Design the housing that leads welding rod to an extruder's screw; 2,000 a year. Distances run forward from its rear joint.

- Behind: a recess 40 mm across, 4.2 deep. Four M4 threads start 25 mm back, 9.5 deep, on radius 27, 25 degrees above and below horizontal.
- Drive shaft: 22 mm, ends at 14; its 32 mm flange ends 1.5 behind the joint. Seal 22 x 32 x 7.
- Screw: 16 mm, with a 20 mm collar from 14 to 17. It must not slide forward.
- Feed sleeve and blade: 38 mm, 24 to 47, with a 4 mm dowel 14.5 above the axis.
- Hot neck: seats at 44, four M5 screws on radius 27 at 45 degrees.
- Rod, 3 or 4 mm: from both sides at 30 degrees, 26.6 off the axis at the joint.
- Stand pin 8 x 11 below, at 29; M8 side handle at 31; M5 cable clip at 23, 44 degrees above the handle.

Melt thrust pulls forward with 2 kN.

The main seats are round and on one axis, so the housing is turned from 6061 and then drilled.

From the rear, a 34 mm bore clears the shaft's flange, a 32 mm seat takes the seal and 23 mm clears the shaft. A 17 mm bore follows from 17.5 mm. The screw's thread passes it, but the 20 mm collar does not, so the screw can move forward only 0.5 mm. The sleeve's seat is 38 mm across and 20 mm deep.

The rod inlets are 5 mm, which gives 4 mm rod 0.5 mm a side. They start in 6 mm spot faces, because a drill would wander on a slanted entry.

The tie screws' heads sit 27 mm deep, so 50 mm screws reach 8 mm into their threads. Outside these seats the 67 mm body leaves 2.75 mm of wall.

The handle's socket is tapped M12 for a steel M8 insert, since aluminium threads wear. The stand's pin has a plain 8.5 mm hole with a lead-in.

The model, in OpenSCAD:

```openscad
// Feed housing. x runs forward along the screw's axis, with the rear joint at x = 70; z is up, and +y is the far side, where the handle goes.

$fn = 96;
eps = 0.01;

REST_HOLE_D = 8.5;
REST_LEAD_IN = 1.5;
DOWEL_PRESS = 0.02;
M5 = [5, 0.8, 4.2];  // ISO 261: diameter, pitch, tap drill
M12 = [12, 1.75, 10.2];
DRILL_POINT = 140;  // degrees
TAP_ROOM = 2;  // pitches of core hole under a blind thread
FEED_X = 70;
NECK_X = 114;
THRUST_HOUSING_D = 66;
FEED_D = 67;
BOLT_R = 27;
NECK_ANGLES = [45, 135, 225, 315];
TIE_ANGLES = [25, 155, 205, 335];
TIE_HEAD_X = 87;
INLET_X = 59;
INLET_ANGLE = 30;
INLET_D = 5;
// spot faces in the housings' joint start the drill; the feed housing's are countersunk for the rod
INLET_SPOT_D = 6;
INLET_SPOT_DEEP = 2;
INLET_LEAD_IN = 0.4;
// where the feed housing lies on the stand
REST_X = 99;
SPOT_FACE_R = 32;
SPOT_FACE_D = 20;
SOCKET_X = 101;  // M8 handle socket on the far side
SPIGOT_D = 40;
FEED_SPIGOT_L = 4;
SCREW_SEAT_X = 84;
SHAFT_SEAL = [22, 32, 7];  // DIN 3760: shaft, seat, width
SLEEVE_X = 94;
SLEEVE_D = 38;
DOWEL_Z = 14.5;
DOWEL_D = 4;
DOWEL_SEATED = 9.5;
SCREW_D = 16;
// screw of the cable clip
CLIP_X = 93;
CLIP_ANGLE = 44;
X = [1, 0, 0];
Y = [0, 1, 0];
Z = [0, 0, 1];

// Places on the bolt circle about the x axis.
function bolt_circle(x, angles) = [for (a = angles) [x, BOLT_R * cos(a), BOLT_R * sin(a)]];

// Corners (x, diameter) of a round from start to end, with a chamfer of that size at its rear and front.
function land(start, end, d, rear = 0, front = 0) = [
    if (rear != 0) [start, d - 2 * rear],
    [start + abs(rear), d],
    [end - abs(front), d],
    if (front != 0) [end, d - 2 * front]
];

// Corners of a bore, with a lead-in of that size at its rear and front.
function bored(start, end, d, rear = 0, front = 0) = land(start, end, d, -rear, -front);

function spigot(shoulder, length) = land(shoulder - length, shoulder, SPIGOT_D - 0.04, rear = 0.5);

// Revolves what lies between two contours, both listed along x.
module turned(outside, inside) {
    corners = concat(outside, [for (k = [len(inside) - 1 : -1 : 0]) inside[k]]);
    rotate([0, 90, 0])
        rotate_extrude()
            polygon([for (c = corners) [c[1] / 2, c[0]]]);
}

// Puts children at a place, with their z along the unit vector way.
module facing(at, way) {
    translate(at)
        rotate([0, acos(way[2]), atan2(way[1], way[0])])
            children();
}

// Flat-bottomed holes that open at their places.
module holes(places, way, d, depth) {
    for (at = places)
        facing(at, way)
            translate([0, 0, -eps])
                cylinder(d = d, h = depth + eps);
}

// Clears the room in front of a flat seat; way points out of the material.
module spot_face(at, way, d, height) {
    facing(at, way)
        cylinder(d = d, h = height);
}

// Blind holes that end in the drill's point.
module drilled(places, way, d, depth) {
    for (at = places)
        facing(at, way)
            rotate_extrude()
                polygon([
                    [0, -eps],
                    [d / 2, -eps],
                    [d / 2, depth],
                    [0, depth + d / 2 / tan(DRILL_POINT / 2)]
                ]);
}

// Coarse threads over their core holes, which are drilled deeper.
module tapped(places, way, thread, depth) {
    drilled(places, way, thread[2], depth + TAP_ROOM * thread[1]);
    holes(places, way, thread[0], depth);
}

module lead_in(at, way, d, size) {
    facing(at, way)
        translate([0, 0, -eps])
            cylinder(r1 = d / 2 + size + eps, r2 = d / 2, h = size + eps);
}

// Rod inlets on both sides of the screw, from the housings' joint to the sleeve.
module drill_inlets() {
    for (side = [-1, 1]) {
        mouth = [INLET_X, side * THRUST_HOUSING_D / 2, 0];
        way = [cos(INLET_ANGLE), -side * sin(INLET_ANGLE), 0];
        start = mouth + way * ((FEED_X - INLET_X) / cos(INLET_ANGLE));
        floor_at = start + way * INLET_SPOT_DEEP;
        spot_face(floor_at, -way, INLET_SPOT_D, 2 * INLET_SPOT_DEEP);
        holes([floor_at], way, INLET_D, (SLEEVE_X - FEED_X) / cos(INLET_ANGLE));
        lead_in(floor_at, way, INLET_D, INLET_LEAD_IN);
    }
}

SEAL_END_X = FEED_X + SHAFT_SEAL[2];
SCREW_COLLAR_X = SCREW_SEAT_X + 3;
FEED_OUTSIDE = concat(
    spigot(FEED_X, FEED_SPIGOT_L),
    land(FEED_X, NECK_X, FEED_D, 2, 0.5)
);
FEED_INSIDE = concat(
    bored(FEED_X - FEED_SPIGOT_L, FEED_X - 0.5, 34),
    bored(FEED_X - 0.5, SEAL_END_X, SHAFT_SEAL[1], rear = 0.5),
    bored(SEAL_END_X, SCREW_COLLAR_X + 0.5, SHAFT_SEAL[0] + 1),
    bored(SCREW_COLLAR_X + 0.5, SLEEVE_X, SCREW_D + 1),
    bored(SLEEVE_X, NECK_X, SLEEVE_D, front = 0.3)
);
SOCKET_AT = [SOCKET_X, SPOT_FACE_R, 0];
REST_AT = [REST_X, 0, -SPOT_FACE_R];
CLIP_WAY = [0, cos(CLIP_ANGLE), sin(CLIP_ANGLE)];

difference() {
    turned(FEED_OUTSIDE, FEED_INSIDE);

    // tie screws: head seats, then through holes
    holes(bolt_circle(NECK_X, TIE_ANGLES), -X, 7.5, NECK_X - TIE_HEAD_X);
    holes(bolt_circle(TIE_HEAD_X, TIE_ANGLES), -X, 4.5, TIE_HEAD_X - FEED_X + eps);

    // rest on the stand; the pin's hole breaks through into the sleeve's seat
    holes([REST_AT], Z, REST_HOLE_D, 15);
    lead_in(REST_AT, Z, REST_HOLE_D, REST_LEAD_IN);
    spot_face(REST_AT, -Z, SPOT_FACE_D, 3);

    // handle socket; it breaks through into the sleeve's seat
    tapped([SOCKET_AT], -Y, M12, 18);
    spot_face(SOCKET_AT, Y, SPOT_FACE_D, 3);

    // neck, clip and dowel
    tapped(bolt_circle(NECK_X, NECK_ANGLES), -X, M5, 12);
    tapped([X * CLIP_X + CLIP_WAY * (FEED_D / 2)], -CLIP_WAY, M5, 9);
    drilled([[SLEEVE_X, 0, DOWEL_Z]], -X, DOWEL_D - DOWEL_PRESS, DOWEL_SEATED + 1);

    drill_inlets();
}
```
